- Job: the bed of a progressive stamping die's lower half. It joins the hardened die sections to their supports.
- Datum: centre of the top face, x along the feed.
- Guide posts: seats 40 mm in diameter and 48 mm long, at (±710, -290) and (±690, 290).
- Stop blocks, 44 x 32 mm, land at (±826, ±234).
- Supports below: eight bars 50 mm wide at x = -800, -530, -335, -135, 85, 352, 540 and 800, each held by M12 screws at y = ±268 and ±305.
- Above: four die sections and an entry guide with 34 M10 screws and eight 12 mm dowels; 72 lifter springs, 13 mm across, put in from below; scrap openings; 16 air holes under the small guide pins that enter the die sections; one hole for the M8 feed sensor. Centres and outlines: hole chart.
- Load: 490 kN on the worst section, 300 kN of it midway between x = 85 and 352, where openings take 230 mm of the width.
- Lifted by four M24 eye bolts. Oily press shop.
- Room: 2,050 x 850 mm.
- Ten a year.

The shoe has to stay flat over its supports and keep four post bores true. Hardened plates take the local pressure, so S235 is enough.

At 1,700 x 660 mm it reaches under the stop blocks and leaves 20 mm of metal outside each post bore. The clear span under the heaviest cutting is 217 mm, with 430 mm of width left. At 50 mm thick the stress is 300,000 x 217 / 4 / (430 x 50² / 6) = 91 MPa.

It is milled, stress relieved, faced and ground before the final boring, so released stress cannot move the bores. Scrap openings are 3 mm larger a side than the punches and have round corners for the cutter.

Spring holes go right through and are threaded M16 from below for plugs. Dowel holes are 24 mm deep and step down to 8 mm, which stops the dowel and lets it be driven out. The eye-bolt threads sit at mid-thickness in the long edges. The edges are painted; ground faces and fits stay bare.

The model, in CadQuery:

```python
"""Lower shoe. z = 0 is the underside; the datum, the centre of the top face, is at z = 50."""

import cadquery as cq

STRIP_W = 390
STRIP_PLAY = 2
PITCH = 145
LINE = [PITCH * k for k in range(-4, 7)]  # where one panel meets the next
STATION = [x - 68 for x in LINE]
SLUG_ROOM = 3
SEAMS = (-800, -278, 100, 524, 800)
PLATE_W = 500
SECTIONS = range(4)
PARALLEL_X = (-800, -530, -335, -135, 85, 352, 540, 800)
SHOE_L, SHOE_W, SHOE_T = 1700, 660, 50
THREAD = {4: 0.7, 6: 1, 8: 1.25, 10: 1.5, 12: 1.75, 16: 2, 24: 3}
CLEAR = {4: 4.8, 6: 7, 8: 9, 10: 11, 12: 13.5}
SINK = {4: (8, 6), 6: (11, 7), 8: (15, 9), 10: (18, 11), 12: (20, 13)}
TAP_DEPTH = 26
DOWEL_D = 12
DOWEL_IN = 24
DRIFT_D = 8
POST_SEAT_D = 40
PIN_Y = 227
LIFTER_NECK = 8
POINT_D = 6
CORNER = 3.5
PLUG_D = 16
PLUG_TAP = 20
RISER_L = 40
RAMP_Y = 170
RISER_X = SEAMS[0] - RISER_L / 2
EYE_X = 620
EYE_D = 24
EYE_DEPTH = 40


def rows(xs, *ys):
    """Places at each x, at each y on both sides of the strip's centre line."""
    return [(x, side * y) for x in xs for y in ys for side in ((-1, 1) if y else (1,))]


def repeat(offsets, places):
    return [(x + u, y + v) for x, y in places for u, v in offsets]


def inset(by):
    """The x of places so far in from both ends of each section."""
    return [x for a, b in zip(SEAMS, SEAMS[1:]) for x in (a + by, b - by)]


def rect(length, width):
    return [(-length / 2, -width / 2), (length / 2, -width / 2), (length / 2, width / 2), (-length / 2, width / 2)]


def flipped(corners):
    return [(x, -y) for x, y in corners[::-1]]


ENDS = list(zip(SEAMS, SEAMS[1:]))
MID = [(a + b) / 2 for a, b in ENDS]
SCREW_INSET, DOWEL_INSET, DOWEL_Y, PILOT_Y, BOSS_Y, BOSS_STEP = 18, 95, 220, 187, 160, 36
SCREW_Y = PLATE_W / 2 - SCREW_INSET
POST_Y, POST_X = 290, {-1: 710, 1: 690}  # the rear pair stands closer, so the halves close one way round only
POSTS = [(end * x, side * POST_Y) for end in (-1, 1) for side, x in POST_X.items()]
SCREWS = rows(inset(SCREW_INSET) + MID, SCREW_Y)
SCREWS += rows((-605, -424, -215, 80, 185, 462, 660, 750), 0)
DOWELS = list(zip(inset(DOWEL_INSET), [-DOWEL_Y, DOWEL_Y] * len(SECTIONS)))
LIFTER_Y = (STRIP_W + STRIP_PLAY + LIFTER_NECK) / 2
LIFTERS = rows((-785, -755, -555, -485, -412, -345, -262, -170, -120, -22, 27, 125, 315, 415, 498, 560, 605), LIFTER_Y)
PILOTS = rows(LINE[1:9], PILOT_Y)
BLOCKS = (rows([-735], 72) + rows([-650], 0, 145) + rows([-382, 350], 75) + rows([-230], 90) + rows([-80], 105)
          + rows([727], 80) + [(-62, 25), (45, -50), (138, 20), (305, 15), (575, 10)])
RAMPS = rows([RISER_X], RAMP_Y)
LIFT_SPRINGS = LIFTERS + PILOTS + BLOCKS + RAMPS
PILOT_HOLES, BOSS_HOLES = rows(LINE[:1], PILOT_Y), rows((STATION[2] - BOSS_STEP, STATION[3] + BOSS_STEP), BOSS_Y)
PIERCINGS = PILOT_HOLES + BOSS_HOLES
SENSOR_SEAT = [(STATION[4] + 50, -60)]
PARALLEL_TOP = rows([0], 268, 305)
SHOE_SCREWS = repeat(PARALLEL_TOP, rows(PARALLEL_X, 0))
RISER_SCREWS = rows([0], 60)
VENTS = rows((-755, -313, -233, 50, 145, 479, 574, 755), PIN_Y)  # these let air out from under the small guide pins, between the support bars
PANEL_Y, MISMATCH = 182, 0.2  # the cut-off stays just outside the end that the edge punch has cut
STEM_X, STEM_Y, CUT_OFF_Y = 10, -30, PANEL_Y + MISMATCH + 9
CUT_OFF = [(-100, -9), (-STEM_X, -9), (-STEM_X, STEM_Y), (STEM_X, STEM_Y), (STEM_X, -9), (47, -9), (47, 9), (-100, 9)]
CUTS = {
    "Long slot die": (rect(10, 220), [(STATION[1] + 50, 0)]),
    "Short slot die": (rect(8, 56), [(STATION[2] - 38, 0)]),
    "Window die": (rect(32, 95), rows([STATION[6]], 70)),
    "Edge die": (rect(100, 8), rows([STATION[6]], PANEL_Y + 4)),
    "Parting die": (rect(8, 330), [(LINE[7], 0)]),
    "Rear cut-off die": (CUT_OFF, [(LINE[9], CUT_OFF_Y)]),
    "Front cut-off die": (flipped(CUT_OFF), [(LINE[9], -CUT_OFF_Y)]),
}


def rounded(corners, radius=CORNER):
    outline = cq.Wire.makePolygon([cq.Vector(x, y, 0) for x, y in corners], close=True)
    return outline.fillet2D(radius, outline.Vertices())


def pockets(body, shapes, by, depth):
    """Cuts the shapes, grown by a margin, from the underside upward."""
    for corners, places in shapes:
        slug = cq.Workplane(obj=rounded(corners)).toPending().offset2D(by).extrude(depth).val()
        body = body.cut(cq.Workplane().pushPoints(places).eachpoint(lambda loc: slug.moved(loc)))
    return body


def tapped(mouths, d, depth):
    """Blind threads, drilled three pitches deeper."""
    return mouths.cboreHole(d - THREAD[d], d, depth, depth + 3 * THREAD[d])


shoe = cq.Workplane().box(SHOE_L, SHOE_W, SHOE_T, centered=(True, True, False))
shoe = pockets(shoe, CUTS.values(), SLUG_ROOM, SHOE_T)
shoe = (
    shoe.copyWorkplane(cq.Workplane(origin=(0, 0, SHOE_T)))
    .pushPoints(PIERCINGS).hole(POINT_D + 2 * SLUG_ROOM, SHOE_T)
    .pushPoints(POSTS).hole(POST_SEAT_D, SHOE_T)
    .pushPoints(DOWELS).cboreHole(DRIFT_D, DOWEL_D, DOWEL_IN, SHOE_T)
    .pushPoints(LIFT_SPRINGS + VENTS + SENSOR_SEAT).hole(PLUG_D - THREAD[PLUG_D], SHOE_T)
    .pushPoints(SHOE_SCREWS).cboreHole(CLEAR[12], *SINK[12], SHOE_T)
)
shoe = tapped(shoe.pushPoints(SCREWS + repeat(RISER_SCREWS, [(RISER_X, 0)])), 10, TAP_DEPTH)

# plug threads in the underside
shoe = shoe.copyWorkplane(cq.Workplane(origin=(0, 0, PLUG_TAP))).pushPoints(LIFT_SPRINGS).hole(PLUG_D, PLUG_TAP)

for side in ("<Y", ">Y"):  # for DIN 580 eye bolts M24
    eyes = shoe.faces(side).workplane(origin=(0, 0, SHOE_T / 2)).pushPoints([(-EYE_X, 0), (EYE_X, 0)])
    shoe = tapped(eyes, EYE_D, EYE_DEPTH)

result = shoe
```
